- Joins a welding robot's lower arm to its forearm, and houses the drives of J3 (bend) and J4 (roll).
- Datum: J3's axis, x to the right, y to the rear, z up.
- J3 reducer: seat at x = −13 facing left, pilot 112, twelve M5 on 123.
- J3 motor: x = 50 facing right, pilot 95, four M8 on 115.
- J4 axis: along y at z = 225. Reducer seat at y = −129 facing forward, pilot 90, twelve M4 on 102. Bearing 37 × 7 in the rear face, y = 40.
- J4's belt motor: on that face, 104.6 from the axis, 12° right of straight down; window 48 × 62.
- On the left, at x = −68: the wire feeder's 3 mm plate, and the cable box on top of it, held by the same four M4.
- Also on the rear face: a belt cover on five M4, and the wrist leads' connector, M20 × 1.5, at x = −45, z = 225.
- Mastering pins: 8 mm, 98 below J3's axis, into the lower arm's dog; 4 mm, 72 above J4's axis, into the forearm.
- J3 peak 610 N·m. At its ends, the lower arm's 28 mm dog, on a 98 mm radius, hits 30 mm buffers with 11 kN, 81.5° forward and 91.5° rearward of straight down.
- Light; 30 a year.

Two barrels at right angles with a hollow neck between them would be mostly chips if milled from solid. At 30 a year a sand pattern pays, and A356 keeps the moving mass low.

The mould parts at x = 0. Both halves taper by 1.5°, and seats carry 3 mm of stock for machining. The barrel's front and the rear face are still drawn square; the pattern must taper them too, which adds up to 1.8 mm of stock at the parting. The neck's front is 12 to 30 mm thick, because its hollow stays behind the J4 reducer's bore, and needs a feeder or a chill. Its foot, solid for about 50 mm between J3's bore and the hollow, needs a feeder too. The other walls are about 8 mm and the roll barrel's 9 mm; the barrel is 136 mm across, which leaves metal round the J4 screws.

J3's peak sets the thread depth. Through twelve M5 at 61.5 mm radius, each screw must clamp with 610 / (0.0615 × 12 × 0.15) = 5.5 kN. In soft aluminium the holes therefore go 18 mm deep.

Two cast fingers carry the stop buffers, each braced by a web to the J3 ring. Where fingers, webs and ring meet, the 11 kN could start a crack in a sharp inside corner, so these have fillets of at least 3 mm. The cast corners that are still drawn sharp, at the neck and the mastering ears, get 3 mm by the drawing's general note. Facing the J3 seat cuts one more corner at each finger's root, at 79 mm radius. A sharp cutter would leave a notch there for the same 11 kN, so this one has a 3 mm corner radius, which begins just outside the ring and leaves its face flat. A pad on the left is milled flat for the cable box. Two cross holes through the neck hold the casting for machining; the upper one starts on cast flats, so the drill doesn't wander.

The part in CadQuery (millimetres):

```python
"""Elbow."""

import math
import cadquery as cq

J4_OFFSET = 225
LEAN, DROOP = 13, 12  # the lower arm leans back, the forearm points down
ELBOW_ANGLE = 90 + LEAN + DROOP  # from stretched
RANGE = {3: (-ELBOW_ANGLE, 170 - ELBOW_ANGLE)}
OVERRUN = 1.5  # degrees past the range
STOP_AT = {j: (low - OVERRUN, high + OVERRUN) for j, (low, high) in RANGE.items()}
SMALL_BUFFER = dict(d=35, high=30, stud=8)
J3_DOG = (28, 34)
J3_DOG_R = 98
J3_BUFFER_X = -25
J3_LUG_T = 20
ZERO_PIN, WRIST_ZERO_PIN, EAR_R = 8, 4, 10  # J4 to J6 take the thin pin; metal round a hole in an ear
J4_ZERO_R = 72
J4_EAR_R = 79
J3_EAR_X = (20, 3)
FLOAT = 0.02  # play of a ring that must slide along its axis
STOCK = 3  # machining stock on castings
DRAFT = 1.5
SERVO_100 = dict(pilot=95, pcd=115, screw=8)
RV_25 = dict(body=112, depth=18, pcd=123, n=12, screw=5)  # J3
WAVE_25 = dict(od=115, body=90, depth=27.5, pcd=102, n=12, screw=4)  # J4, hollow
J4_CENTRES = 104.56
PLATE_SLOTS = (30, 10)
MOTOR_WINDOW = (48, 62)
REDUCER_X = -13
J3_RING_R, J3_MOTOR_X = 76, 50
NECK_ROWS = [(-25, -50, 62, -9, 46, 4), (25, -25, 84, -11, 48, 4), (65, 18, 102, -17, 52, 3.6), (100, 53, 116, -30, 55, 3.2), (165, 58, 130, -54, 58, 3), (215, 62, 128, -58, 58, 3)]
NECK_WALL, NECK_HOLLOW, ELBOW_TOOLING = 8, 88, [(-72, 64), (-112, 152)]
TOOLING_SEAT_D, TOOLING_SEAT_X = 12, (49, -44)  # a flat is cast into each side of the neck, for the drill and the clamping screw of the upper hole
BARREL_R, BARREL_FRONT, BARREL_WALL, J4_SEAT_Y = 68, -144, 9, -129
BACK_Y, BACK_T, BACK_LOW = 40, 12, 74  # the plate that carries the J4 motor
J4_MOTOR_ANGLE = 12
ROLL_BEARING = (25, 37, 7)
BELT_COVER_SCREWS = [(-53, 90), (-59.5, 175), (59.5, 175), (-38, 271), (38, 271)]
WRIST_PLUG = (-45, 225)
WRIST_PLUG_D = 20
CABLE_BOX_Z = (150, 262)
CABLE_PAD_Y, CABLE_PAD_LOW = (-76, 16), 188
CABLE_BOX_SCREWS = [(y, z) for y in (-65, 5) for z in (199, 251)]
RIGHT = cq.Location(cq.Plane((0, 0, 0), (0, 1, 0), (1, 0, 0)))
LEFT = cq.Location(cq.Plane((0, 0, 0), (0, -1, 0), (-1, 0, 0)))
FRONT = cq.Location(cq.Plane((0, 0, 0), (1, 0, 0), (0, -1, 0)))
REAR = cq.Location(cq.Plane((0, 0, 0), (-1, 0, 0), (0, 1, 0)))  # on all four sides the piece's y axis points up
UPWARD = cq.Location(cq.Plane((0, 0, 0), (0, 0, 1), (1, 0, 0)))  # lofts that rise along z and are parted across x


def pos(x, y, z=0):
    return cq.Location(cq.Vector(x, y, z))


def rot_x(angle):
    return cq.Location((0, 0, 0), (1, 0, 0), angle)


def rot_z(angle):
    return cq.Location((0, 0, 0), (0, 0, 1), angle)


def plane(at):
    return cq.Workplane(cq.Plane(at))


def polar(r, angle):
    return (r * math.cos(math.radians(angle)), r * math.sin(math.radians(angle)))


def circle_of(pcd, n, start=0.0):
    return [polar(pcd / 2, start + 360 * k / n) for k in range(n)]


def corners(x, y):
    return [(x, y), (-x, y), (-x, -y), (x, -y)]


def holes(at, spots, d, depth, above=0.0):
    """Holes into the face at; above clears what stands over that face."""
    return plane(at * pos(0, 0, above)).pushPoints(spots).circle(d / 2).extrude(-depth - above)


def bore(at, d, depth, above=0.0):
    return holes(at, [(0, 0)], d, depth, above)


def outline(points):
    """A sketch through (x, y) or (x, y, corner radius)."""
    sketch = cq.Sketch().face(cq.Wire.makePolygon([cq.Vector(p[0], p[1], 0) for p in points], close=True))
    for x, y, r in (p for p in points if len(p) > 2):
        sketch = sketch.reset().vertices(cq.selectors.NearestToPointSelector((x, y, 0))).fillet(r)
    return sketch.reset()


def pad(w, h, r):
    return cq.Sketch().rect(w, h).vertices().fillet(r).reset()


def turned(points, at):
    """Revolves the half section (diameter, z) or (diameter, z, corner radius) about the z axis of at."""
    half = outline([(p[0] / 2, *p[1:]) for p in points])
    return plane(at * FRONT).placeSketch(half).revolve(360, (0, 0, 0), (0, 1, 0))


def seat(at, d, depth):
    """A pilot bore or bearing seat with its lead-in."""
    size = min(0.8, depth / 4)
    return turned([(0, -depth), (d, -depth), (d, -size), (d + 2 * size, 0), (0, 0)], at)


def drafted(sketch, at, up, down):
    """A cast body that tapers both ways from its parting, the sketch's plane."""
    upper = plane(at).placeSketch(sketch).extrude(up, taper=DRAFT)
    lower = plane(at).placeSketch(sketch).extrude(-down, taper=DRAFT)
    return upper.union(lower)


def blend(casting, r):
    """Fillets the sharp inside corners that a casting has so far."""
    solid, inside = casting.solids().val(), []
    for edge in solid.Edges():
        faces = edge.ancestors(solid, "Face").Faces()
        if len(faces) != 2:
            continue
        middle = edge.positionAt(0.5)
        a, b = (face.normalAt(middle) for face in faces)
        if math.degrees(a.getAngle(b)) > 12 and solid.isInside(middle + (a - b).normalized() * 0.3):
            inside.append(edge)
    return cq.Workplane(obj=solid.fillet(r, inside))


def cast_ring(r, z0, z1, at):
    """A joint's barrel, widest at its parting z = 0, with stock on both faces."""
    lean = 2 * math.tan(math.radians(DRAFT))
    return turned([(0, z0 - STOCK), (2 * r + lean * (z0 - STOCK), z0 - STOCK), (2 * r, 0), (2 * r - lean * (z1 + STOCK), z1 + STOCK), (0, z1 + STOCK)], at)


def section(x, y0, y1, z0, z1, n):
    """A superellipse of fullness n across X at x, widest at z = 0; both halves lean in by the draft."""
    y, half, edges = (y0 + y1) / 2, (y1 - y0) / 2, []
    for high in (z1, z0):
        lean = min(math.tan(math.radians(DRAFT)) * abs(high), 0.6 * half)
        fine = []
        for k in range(401):
            t = k * math.pi / 400
            rise = abs(math.sin(t)) ** (2 / n) if 0 < k < 400 else 0
            across = math.copysign(abs(math.cos(t)) ** (2 / n), math.cos(t))
            fine.append(cq.Vector(x, y + (half - lean * rise) * across, high * rise))
        run = [0]
        for a, b in zip(fine, fine[1:]):
            run.append(run[-1] + (b - a).Length)
        points = [fine[0]]
        for k in range(1, 12):
            s = run[-1] * k / 12
            i = sum(length <= s for length in run) - 1
            points.append(fine[i] + (fine[i + 1] - fine[i]) * ((s - run[i]) / (run[i + 1] - run[i])))
        points.append(fine[-1])
        ways = [cq.Vector(0, -lean, way * high).normalized() * (run[-1] / 12) for way in (1, -1)]
        edges.append(cq.Edge.makeSpline(points, ways, parameters=list(range(13)), scale=False))
    return cq.Wire.assembleEdges(edges)


def even(rows):
    """Rows at even steps, on curves that pass through the given ones and never overshoot them."""
    steps = [math.hypot(b[0] - a[0], max(abs(v - u) for u, v in zip(a[1:5], b[1:5]))) for a, b in zip(rows, rows[1:])]
    rates = [[(v - u) / h for u, v in zip(a, b)] for a, b, h in zip(rows, rows[1:], steps)]
    slopes = [rates[0], *([2 * p * q / (p + q) if p * q > 0 else 0 for p, q in zip(a, b)] for a, b in zip(rates, rates[1:])), rates[-1]]
    out, count = [], min(max(round(sum(steps) / 18), 12), 40)
    for i in range(count):
        s, k = i * sum(steps) / (count - 1), 0
        while k < len(steps) - 1 and s > steps[k]:
            s, k = s - steps[k], k + 1
        t, h = s / steps[k], steps[k]
        out.append([(1 + 2 * t) * (1 - t) ** 2 * a + t * (1 - t) ** 2 * h * p + t * t * (3 - 2 * t) * b + t * t * (t - 1) * h * q for a, b, p, q in zip(rows[k], rows[k + 1], slopes[k], slopes[k + 1])])
    return out


def lofted(rows, wall=0.0):
    """A smooth solid through rows (x, y0, y1, z0, z1, n). With wall: the room inside it."""

    def slope(k, i):
        a, b = rows[max(k - 1, 0)], rows[min(k + 1, len(rows) - 1)]
        return (b[i] - a[i]) / (b[0] - a[0])

    inner = [(r[0], *(r[i] + wall * math.hypot(1, slope(k, i)) * (1 if i % 2 else -1) for i in range(1, 5)), r[5]) for k, r in enumerate(rows)]
    return cq.Workplane(obj=cq.Solid.makeLoft([section(*r).moved(UPWARD) for r in even(inner)]))


def reducer_seat(at, unit, tapped=2.4):
    """A housing's pilot bore and tapped holes for a reducer; tapped is their depth in diameters."""
    spots = circle_of(unit["pcd"], unit["n"], 180 / unit["n"])
    return seat(at, unit["body"], unit["depth"] + 1).union(holes(at, spots, unit["screw"], tapped * unit["screw"] + 1))


def servo_seat(at, servo, depth):
    """The pilot bore and tapped holes for a servo's flange."""
    return seat(at, servo["pilot"], depth).union(holes(at, circle_of(servo["pcd"], 4, 45), servo["screw"], 21))


def motor_window(at, depth):
    """The window and the tapped holes under a wrist motor's plate."""
    window = plane(at).placeSketch(pad(*MOTOR_WINDOW, 6.5)).extrude(-depth)
    return window.union(holes(at, corners(*PLATE_SLOTS), 4, depth))


J3_SEAT = pos(REDUCER_X, 0) * LEFT
J4_SEAT = pos(0, J4_SEAT_Y, J4_OFFSET) * FRONT
J4_PLATE = pos(0, BACK_Y, J4_OFFSET) * REAR * rot_z(-90 - J4_MOTOR_ANGLE) * pos(J4_CENTRES, 0)
J3_LUGS = [(side, rot_x(-LEAN - DROOP - angle)) for side, angle in zip((1, -1), STOP_AT[3])]  # and the lower arm as it meets each
J3_LUG_FACE = J3_DOG[0] / 2 + SMALL_BUFFER["high"] - 0.7
J3_SEATS = [at * pos(0, side * J3_LUG_FACE, -J3_DOG_R) * rot_z(-side * DRAFT) * pos(J3_BUFFER_X, 0) * (FRONT if side > 0 else REAR) for side, at in J3_LUGS]


def stop_finger(side, at):
    """A J3 buffer's finger and the web that braces it, in one; both round into the ring. The buffer's side has 1 to spare, which buffer_room takes off."""
    near, far, out = J3_LUG_FACE - 1, J3_LUG_FACE + J3_LUG_T, -J3_DOG_R - SMALL_BUFFER["d"] / 2 - 2
    right, foot = J3_EAR_X[0], 2 * J3_RING_R - 1.6  # the foot lies just inside the ring
    shape = [(near, out, 4), (far, out, 4), (far, -44, 8), (69, -28), (-5, -74.5), (13, -76, 5), (near, -109, 5)]
    finger = drafted(outline([(side * p[0], *p[1:]) for p in shape]), at * RIGHT, right + 5, SMALL_BUFFER["d"] / 2 - J3_BUFFER_X)
    return finger.cut(turned([(foot, right, 3), (280, right), (280, right + 10), (foot, right + 10)], RIGHT))


def buffer_room(side, at):
    """The room for a J3 buffer and the dog, left of the web. Its rounded edges leave the fillets between finger, web and ring."""
    deep = 50
    near = J3_LUG_FACE + deep * math.tan(math.radians(DRAFT))
    shape = [(near, -64.5, 5), (-15, -87, 5), (-15, -133, 5), (near, -133, 5)]  # drawn for the rear buffer
    return (
        plane(at * RIGHT * pos(0, 0, -deep))
        .placeSketch(outline([(side * y, z, r) for y, z, r in shape]))
        .extrude(deep - J3_EAR_X[1], taper=DRAFT)
        .faces(">X")
        .edges()
        .fillet(3)
    )


def grease_way(at, depth):
    """An M6 port for a nipple or an outlet screw, and the drilling that leads on into the gear room."""
    return bore(at, 6, 9, 4).union(bore(at, 5, depth))


J3_MOTOR = pos(J3_MOTOR_X, 0) * RIGHT
J3_NIPPLE, J3_OUTLET = (pos(32, 0) * rot_x(angle) * pos(0, 0, J3_RING_R - 1.5) for angle in (180, -80))
BACK_FACE = pos(0, BACK_Y) * REAR
WRIST_PLUG_AT = BACK_FACE * pos(-WRIST_PLUG[0], WRIST_PLUG[1])
CABLE_PAD = pos(-BARREL_R, 0) * LEFT
WRIST_LEADS, WRIST_LEADS_D = (-sum(CABLE_PAD_Y) / 2, J4_OFFSET), 26  # their way through the pad
BARREL_AXIS = pos(0, 0, J4_OFFSET) * REAR
BARREL_FACE, J4_LAND_D = J4_SEAT * pos(0, 0, J4_SEAT_Y - BARREL_FRONT), 2 * (J4_EAR_R + 2)


def back_outline(inset=0.0):
    """The elbow's back plate and the belt cover, seen from behind."""
    r, top = BARREL_R - inset, J4_OFFSET + BARREL_R - inset
    return outline([(r, BACK_LOW + inset, 30 - inset), (r, top, r - 0.5), (-r, top, r - 0.5), (-r, BACK_LOW + inset, 12 - inset)])


def cable_pad(wider, out=0.0):
    y, z = CABLE_PAD_Y, (CABLE_PAD_LOW, CABLE_BOX_Z[1])
    sketch = pad(y[1] - y[0] + 2 * wider, z[1] - z[0] + 2 * wider, 9 + wider / 2)
    return plane(CABLE_PAD * pos(-sum(y) / 2, sum(z) / 2, out)).placeSketch(sketch)


def back_plate():
    front, top = BACK_Y - BACK_T - 2, J4_OFFSET + 2 * BARREL_R
    plate = plane(BACK_FACE * pos(0, 0, STOCK)).placeSketch(back_outline(-0.5)).extrude(-BACK_T - 2 * STOCK)
    return plate.intersect(drafted(outline([(front, BACK_LOW), (2 * BACK_Y, BACK_LOW), (2 * BACK_Y, top), (front, top)]), RIGHT, 75, 75))


def elbow_outside():
    """Parted at x = 0."""
    barrel = plane(BARREL_AXIS * pos(0, 0, BARREL_FRONT - STOCK)).circle(BARREL_R).extrude(BACK_Y - 6 - BARREL_FRONT + STOCK)
    outside = blend(lofted(NECK_ROWS).union(barrel).union(back_plate()), 5)
    outside = blend(outside.union(cable_pad(2, -22).extrude(22 + STOCK, taper=3)), 5)
    root, tip = J3_RING_R - 12, J3_DOG_R + EAR_R
    ear = outline([(-2 * EAR_R, -root), (2 * EAR_R, -root), (EAR_R, -tip, 7), (-EAR_R, -tip, 7)])
    land = outline([(BARREL_FRONT - STOCK, J4_OFFSET + 60), (BARREL_FRONT - STOCK, J4_OFFSET + J4_EAR_R, 2), (J4_SEAT_Y, J4_OFFSET + J4_EAR_R, 4), (J4_SEAT_Y, J4_OFFSET + 60)])
    outside = (
        outside.union(cast_ring(J3_RING_R, REDUCER_X, J3_MOTOR_X, RIGHT))
        .union(drafted(ear, RIGHT, *J3_EAR_X))
        .union(drafted(land, RIGHT, EAR_R, EAR_R))
    )
    for side, at in J3_LUGS:
        outside = outside.union(stop_finger(side, at)).cut(buffer_room(side, at))
    for x, side in zip(TOOLING_SEAT_X, (RIGHT, LEFT)):
        outside = outside.cut(turned([(0, 0), (TOOLING_SEAT_D, 0), (TOOLING_SEAT_D + 6, 12), (0, 12)], pos(x, *ELBOW_TOOLING[1]) * side))
    return outside


def elbow_room():
    inside = 2 * (BARREL_R - BARREL_WALL)
    front = J4_SEAT_Y + WAVE_25["depth"]
    hollow = (
        cq.Workplane("XY")
        .box(160, -front - 2, J4_OFFSET - 30 - NECK_HOLLOW, centered=(True, False, False))
        .translate((0, front + 2, NECK_HOLLOW))
    )
    barrel = turned([(0, front - 1), (inside, front - 1, 8), (inside - 8, BACK_Y - 18, 8), (0, BACK_Y - 18)], BARREL_AXIS)
    return lofted(NECK_ROWS[2:], NECK_WALL).intersect(hollow).union(barrel)


def make_elbow():
    facing = 2 * J3_RING_R + 5.5  # its rounded corner begins just outside the ring, whose face stays flat
    roll_seat = BACK_FACE * pos(0, J4_OFFSET)
    elbow = (
        elbow_outside()
        .cut(elbow_room())
        .cut(turned([(0, 0), (facing, 0, 3), (facing, 32), (0, 32)], J3_SEAT))
        .cut(reducer_seat(J3_SEAT, RV_25, 3.4))
        .cut(bore(J3_MOTOR, 2 * J3_RING_R + 2, 0, 20))
        .cut(servo_seat(J3_MOTOR, SERVO_100, J3_MOTOR_X - REDUCER_X))
        .cut(bore(BARREL_FACE, J4_LAND_D, 0, 8))
        .cut(holes(BARREL_FACE, [(0, J4_ZERO_R)], WRIST_ZERO_PIN, J4_SEAT_Y - BARREL_FRONT))
        .cut(bore(J4_SEAT, WAVE_25["od"] + 3, 0, 20))
        .cut(reducer_seat(J4_SEAT, WAVE_25))
        .cut(plane(BACK_FACE).placeSketch(back_outline(-4)).extrude(10))
        .cut(seat(roll_seat, ROLL_BEARING[1] + FLOAT, ROLL_BEARING[2] + 1))  # this bearing floats; the reducer locates the drive tube
        .cut(bore(roll_seat, ROLL_BEARING[1] - 4, 20))
        .cut(bore(WRIST_PLUG_AT, WRIST_PLUG_D, 17))
        .cut(bore(WRIST_PLUG_AT, WRIST_PLUG_D - 1.5, 26))
        .cut(holes(BACK_FACE, [(-x, z) for x, z in BELT_COVER_SCREWS], 4, BACK_T + STOCK))
        .cut(motor_window(J4_PLATE, BACK_T + STOCK))
        .cut(holes(pos(BARREL_R, 0) * RIGHT, ELBOW_TOOLING, 8, 2 * BARREL_R))
        .cut(cable_pad(10).extrude(8))
        .cut(holes(CABLE_PAD, [WRIST_LEADS], WRIST_LEADS_D, 20))
        .cut(holes(pos(J3_EAR_X[0], 0) * RIGHT, [(0, -J3_DOG_R)], ZERO_PIN, sum(J3_EAR_X)))
    )
    for at in J3_SEATS:
        elbow = elbow.cut(bore(at, SMALL_BUFFER["stud"], J3_LUG_T, 1))
    elbow = elbow.cut(holes(CABLE_PAD, [(-y, z) for y, z in CABLE_BOX_SCREWS], 4, 11))
    for port in (J3_NIPPLE, J3_OUTLET):
        elbow = elbow.cut(grease_way(port, 30))
    return elbow


result = make_elbow()
```
